One of two columns that hold the beam of a benchtop gantry. Heights are from the bench, depths from the column's front, which is flush with the beam's.

- Base: its side wall has T-slots with M6 nuts at heights 42 and 120, and 4 mm dowels standing 5 mm out at heights 28 and 80, depth 41. The wall ends at 132.
- Beam: end face 98 high, 93 deep, centred at height 546. M4 threads lie 44.5 above and below centre at depth 14, and 42 above and below at depths 41 and 85. Two 4 mm dowels stand 5 mm out, 44.5 above and below at depth 23.5.
- The beam's front cover is screwed on at heights 531.5 and 560.5, 18.5 mm outside the base wall.
- Five leads of 3 to 5 mm come through the wall at height 63, depth 54.5, and enter the hollow beam out of sight. Its end is open from height 501.5 to 590.5 at depths 46 to 80.
- Sideways force: 32 N at the beam, yielding under 0.05 mm.
- Thin trim caps close both ends. Yearly need: 300.

The column has to be a bracket, a cable duct and a visible face at once, so it is a hollow 6063-T6 profile, 93 x 30 mm and 573 mm long.

Counting only its two 4 mm skins, I = 2 x 93 x 4 x 13² = 126,000 mm⁴. Over the 365 mm between base and beam, with both ends held square, 32 N moves it 0.015 mm.

The beam's six M4 screws run right through the 30 mm. Two 8 mm webs and the 12 mm rear wall stand on their lines, so tightening can't crush the hollow. The base's M6 heads sink 18 mm, so they bear close to the joint. Each pair of dowels enters one hole and one slot, which places the column without forcing it.

The rear void is the duct. A 30 x 17 mm window lets the leads in, and one of 58 x 17 mm passes them to the beam. The 5 mm front wall is tapped for the cover. Two small T-slots run up the inner face and a shallow groove up the outer one.

The part in FreeCAD (millimetres):

```python
"""Left column, lying down: heights from the bench run along -X, depths from the front along +Y, and Z runs inward from the outer face."""

import math
import FreeCAD as App
import Part
from FreeCAD import Vector

PITCH = {3: 0.5, 4: 0.7, 5: 0.8, 6: 1, 8: 1.25}
TAP_DRILL = {3: 2.5, 4: 3.3, 5: 4.2, 6: 5, 8: 6.8}
CLEARANCE = {3: 3.4, 4: 4.5, 5: 5.5, 6: 6.6, 8: 9}
COUNTERBORE = {3: 6, 4: 8, 5: 9.5, 6: 11}
DRILL_POINT = 140
DOWEL = 4
DOWEL_OUT = 5
DOWEL_SLOT = 6
REAM_STOCK = 0.2
THIN = 1.5
EDGE_BREAK = 0.3  # chamfer on the cut edges that a hand meets
BASE_W = 656
FOOT_H = 20
SIDE_SLOTS_Z = (42, 120)
HARNESS_Y, HARNESS_Z, HARNESS_D = 467.5, 63, 18  # way from the base into each column
COLUMN_FRONT, COLUMN_D, COLUMN_W, COLUMN_L = 413, 93, 30, 573
COLUMN_FOOT = FOOT_H + THIN
COLUMN_TOP = COLUMN_FOOT + COLUMN_L
COLUMN_SLOTS, COLUMN_LINE = (14, 76), 67.5  # from the column's front
COLUMN_WALL, COLUMN_END_WALL, COLUMN_WEB, COLUMN_SEAT = 4, 5, 8, 18
COLUMN_CAP_SCREWS = ((5, 24), (67.5, 22))
COLUMN_HATCH_Z, COLUMN_HATCH_L = 531, 58
COLUMN_DOWELS = ((28, 41), (80, 41))  # height, and from the column's front
BEAM_Z = 546
BEAM_WEB_Y = 440
BEAM_FRONT = BEAM_WEB_Y - COLUMN_FRONT
BEAM_PORTS = [(s * v, w) for s in (-1, 1) for v, w in ((44.5, 13), (42, -14), (42, -58))]
BEAM_DOWELS = ((-44.5, 3.5), (44.5, 3.5))
X_COVER_SCREWS = (693, 29)
X, Y, Z = Vector(1, 0, 0), Vector(0, 1, 0), Vector(0, 0, 1)


def pair(distance, about=0):
    return (about - distance / 2, about + distance / 2)


def both_sides(*half):
    """The corners of one half of an outline, then their mirror images."""
    return [*half, *[(-a, b) for a, b in reversed(half)]]


def patch(a0, a1, b0, b1):
    return [(a0, b0), (a1, b0), (a1, b1), (a0, b1)]


def tee_slot(mouth, lip, width, deep):
    """A T-slot that opens upward at the origin."""
    return both_sides((width / 2, -deep), (width / 2, -lip), (mouth / 2, -lip), (mouth / 2, 0))


def length_of(corners, radius=0):
    """Extrudes an outline along x over the column's length, with its corners rounded."""
    points = [Vector(COLUMN_FOOT, a, b) for a, b in corners]
    bar = Part.Face(Part.makePolygon(points + points[:1])).extrude(X * COLUMN_L)
    if radius:
        bar = bar.makeFillet(radius, [e for e in bar.Edges if e.BoundBox.XLength > COLUMN_L / 2])
    return bar


def drilled(size, depth, core, deep, at, way):
    """A blind hole over its core drill, which leaves a pointed end."""
    point = core / 2 / math.tan(math.radians(DRILL_POINT / 2))
    return [
        Part.makeCylinder(size / 2, depth, at, way),
        Part.makeCylinder(core / 2, deep, at, way),
        Part.makeCone(core / 2, 0, point, at + way * deep, way),
    ]


def dowel_holes(hole, slot, out=DOWEL_OUT):
    """A blind hole and a slot, which go over two dowels that stand in line along x."""
    depth = out + 1
    r, half = DOWEL / 2, (DOWEL_SLOT - DOWEL) / 2
    x, y = slot
    a, b = Vector(x - half, y - r, COLUMN_W), Vector(x + half, y - r, COLUMN_W)
    c, d = Vector(x + half, y + r, COLUMN_W), Vector(x - half, y + r, COLUMN_W)
    opening = Part.Wire([
        Part.makeLine(a, b),
        Part.Arc(b, Vector(x + half + r, y, COLUMN_W), c).toShape(),
        Part.makeLine(c, d),
        Part.Arc(d, Vector(x - half - r, y, COLUMN_W), a).toShape(),
    ])
    return [
        *drilled(DOWEL, depth, DOWEL - REAM_STOCK, depth + 1, Vector(*hole, COLUMN_W), -Z),
        Part.Face(opening).extrude(-Z * depth),
    ]


def window(length, width, radius, x, y):
    """A rounded opening through the inner wall."""
    corner = Vector(x - length / 2, y - width / 2, COLUMN_W - COLUMN_WALL)
    box = Part.makeBox(length, width, COLUMN_WALL, corner)
    return box.makeFillet(radius, [e for e in box.Edges if e.BoundBox.ZLength > COLUMN_WALL / 2])


def broken_bar():
    """A solid length of the column's outline along x, with the edges of both ends broken."""
    bar = length_of(patch(0, COLUMN_D, 0, COLUMN_W), 1.5)
    return bar.makeChamfer(EDGE_BREAK, [e for e in bar.Edges if e.BoundBox.XLength < 0.01])


def column_voids():
    """Across: from the front face back. Up: from the outer face inward. The beam's screws pass through its webs and rear wall, the leads up its rear void."""
    near, far = COLUMN_WALL, COLUMN_W - COLUMN_WALL
    front, middle, rear = [pair(COLUMN_WEB, BEAM_FRONT - w) for _, w in BEAM_PORTS[:3]]
    voids = [length_of(patch(COLUMN_END_WALL, front[0], near, COLUMN_SEAT), 1)]
    for tip, step, web in ((front[1], 28, middle[0]), (rear[0], 64, middle[1])):
        voids.append(length_of([(tip, near), (web, near), (web, far), (step, far), (step, COLUMN_SEAT), (tip, COLUMN_SEAT)], 1))
    for slot in COLUMN_SLOTS:
        voids.append(length_of([(slot + a, COLUMN_W + b) for a, b in tee_slot(5, 2, 10, 5.5)]))
    voids.append(length_of([(COLUMN_LINE - 2, 0), (COLUMN_LINE + 2, 0), (COLUMN_LINE + 1, 1), (COLUMN_LINE - 1, 1)]))
    return voids


def column_cuts():
    cuts = []
    bore = COUNTERBORE[6] / 2
    for x in SIDE_SLOTS_Z:
        for y in COLUMN_SLOTS:
            at = Vector(x, y, 0)
            cuts += [
                Part.makeCylinder(CLEARANCE[6] / 2, COLUMN_W, at, Z),
                Part.makeCylinder(bore, COLUMN_SEAT, at, Z),
                Part.makeCone(bore + EDGE_BREAK, bore - EDGE_BREAK, 2 * EDGE_BREAK, at, Z),
            ]
    cuts += dowel_holes(*COLUMN_DOWELS)
    cuts += dowel_holes(*[(BEAM_Z + v, BEAM_FRONT - w) for v, w in BEAM_DOWELS])
    for v, w in BEAM_PORTS:
        cuts.append(Part.makeCylinder(CLEARANCE[4] / 2, COLUMN_W, Vector(BEAM_Z + v, BEAM_FRONT - w, 0), Z))
    cuts.append(window(HARNESS_D + 12, HARNESS_D - 1, 6, HARNESS_Z + 6, HARNESS_Y - COLUMN_FRONT))
    cuts.append(window(COLUMN_HATCH_L, HARNESS_D - 1, 6, COLUMN_HATCH_Z, HARNESS_Y - COLUMN_FRONT))
    for x in pair(X_COVER_SCREWS[1], BEAM_Z):
        at = Vector(x, 0, (BASE_W - X_COVER_SCREWS[0]) / 2 + COLUMN_W)
        cuts.append(Part.makeCylinder(4 / 2, COLUMN_END_WALL, at, Y))
    for x, way in ((COLUMN_FOOT, X), (COLUMN_TOP, -X)):
        for y, z in COLUMN_CAP_SCREWS:
            cuts += drilled(3, 6, TAP_DRILL[3], 6 + 3 * PITCH[3], Vector(x, y, z), way)
    return cuts


def make_right_column():
    column = broken_bar()
    for void in column_voids():
        column = column.cut(void)
    return column.cut(column_cuts()).removeSplitter()


right = make_right_column()
result = right.mirror(Vector(0, 0, 0), X)
Part.show(result)
```
